Between two nested springs, one 23 mm outside and the other 42 mm inside, a tie must hold their fixed end cap to a pivot pin against a pull of up to 1,990 N, and guide the moving seats on the way. With distances from the cap's spring face, the 10 mm pivot pin crosses at 171.35 mm, and a dashpot's closed end lies 8.3 mm beyond the pin's centre. The inner seat is 23.92 mm in diameter and the outer seat has a bore of 30.08; a 6 mm pin at right angles to the pivot pin joins them through the tie, travels from 146 to 86 mm, and can be set 2 mm either way. This happens in every tap change, in oil at up to 100 °C, in 300 units a year.

One seat slides inside and one outside, so the tie is a tube, 30 outside and 24 inside. That leaves 0.08 of play at both seats and 0.5 mm round the inner spring. I turn it from S355, because it is welded to the end cap.

Two opposite slots, 6.2 wide, let the cross pin through. They let its centre run from 83.5 to 148.5, which covers the 60 stroke and the 2 mm of setting with 0.5 to spare at each end. They also stop the seats from turning. Beside the slots about 217 mm² remain, so the pull gives 1,990 / 217 = 9 MPa.

The pivot hole is 10.1. The pin bears on the short end behind it, and this is the most loaded place. The tube runs 8 mm past the pin's centre, as far as the dashpot allows, which leaves 2.95 mm behind the hole: 1,990 / (4 × 2.95 × 3) = 56 MPa in shear, well within this steel.

CAD program (build123d, mm):

```python
"""Spring tube."""

import math
from build123d import *

INPUT_R = 122
INPUT_AZ = 170
CROSS_PIN = (6, 40)
GEAR_MODULE = 3
GEAR_TEETH = 36
CRANK_R = 115
CRANK_THROW = 30
PIVOT_R = 168
PIVOT_AZ = -1.5
SPRING_FROM = 72
PIVOT_PIN = (10, 60)
TUBE_TAIL = 8
SPRING_TUBE_R = 15
SPRING_TUBE_BORE_R = 12
SPRING_SEAT_L = 12
PRELOAD_RANGE = 2
OUTER_SPRING = dict(wire=6.5, outer=55, active_coils=9, free_length=177, fitted_length=140)
UP, DOWN = (Align.CENTER, Align.CENTER, Align.MIN), (Align.CENTER, Align.CENTER, Align.MAX)


def polar(r, az, *rest):
    return (r * math.cos(math.radians(az)), r * math.sin(math.radians(az)), *rest)


def corner(a, b, opposite):
    """The angle of a triangle between its sides a and b."""
    return math.degrees(math.acos((a * a + b * b - opposite * opposite) / (2 * a * b)))


CRANK_AZ = INPUT_AZ - corner(INPUT_R, CRANK_R, GEAR_MODULE * GEAR_TEETH)
CRANK_AT = polar(CRANK_R, CRANK_AZ)
PIVOT_AT = polar(PIVOT_R, PIVOT_AZ)
SPRING_SPAN = math.dist(CRANK_AT, PIVOT_AT)
SPRING_TO = SPRING_FROM + OUTER_SPRING["fitted_length"]


def radial(az, r, z):
    """A place whose z points away from the axis and whose x points down."""
    return Rot(0, 0, az) * Pos(r, 0, z) * Rot(0, 90, 0)


def holes(places, diameter, depth):
    with Locations(*places):
        Cylinder(diameter / 2, depth, align=DOWN, mode=Mode.SUBTRACT)


length = SPRING_SPAN - SPRING_FROM
with BuildPart() as p:
    Cylinder(SPRING_TUBE_R, length + TUBE_TAIL, align=UP)
    Hole(SPRING_TUBE_BORE_R)
    holes([radial(0, SPRING_TUBE_R, length)], PIVOT_PIN[0] + 0.1, 2 * SPRING_TUBE_R)
    with BuildSketch(Plane.XZ):  # the seats' cross pin runs in these slots
        with Locations((0, SPRING_TO + SPRING_SEAT_L / 2 - CRANK_THROW - SPRING_FROM)):
            SlotCenterToCenter(2 * (CRANK_THROW + PRELOAD_RANGE) + 1, CROSS_PIN[0] + 0.2, rotation=90)
    extrude(amount=2 * SPRING_TUBE_R, both=True, mode=Mode.SUBTRACT)

result = p.part
```
